A tie rod's ball joint is screwed on top of a steering arm. This part goes between them so that the joint can move. Datum: the arm's upper face.

- Ball: 9 wide, 6 mm bore, flat end faces 9 in diameter.
- The joint's shank is 10 in diameter and starts 8 from the ball's centre. The arm reaches about 10 past that centre below it.
- The rod dips toward the arm by up to 5 degrees.
- The ball's centre may lie no higher than 8, because the chassis passes above.
- An M6 screw clamps ball, spacer and arm together.
- Exposed to road spray. 80 a year.

Without a spacer the ball's centre is 4.5 above the arm and the shank's radius is 5, so the two would collide. A length of 2.5 lifts the centre to 7. That leaves 2 mm under a level shank, and about 1 when the rod dips 5 degrees (10 × tan 5° = 0.9). It also stays below the limit of 8.

The outside diameter is 9, the same as the ball's flat face. A wider ring would not support the ball better and would get in the way of the tilting housing. The bore is 6.2 for the M6 screw, and the outer edges are broken by 0.3.

It is drilled and parted off stainless 303 bar, then faced to length. That steel turns freely and needs no coating, though road salt may stain it.

The part in FreeCAD (millimetres):

```python
"""Short spacer."""

import FreeCAD as App
import Part
from FreeCAD import Vector

SHORT_SPACER = 2.5

outer = 9
bore = 6.2
length = SHORT_SPACER
z = 0
edge = 0.3

r, a = outer / 2, bore / 2

body = Part.makeCylinder(r, length, Vector(0, 0, z))
rims = [e for e in body.Edges if isinstance(e.Curve, Part.Circle)]
body = body.makeChamfer(edge, rims)

result = body.cut(Part.makeCylinder(a, length + 2, Vector(0, 0, z - 1)))
Part.show(result)
```
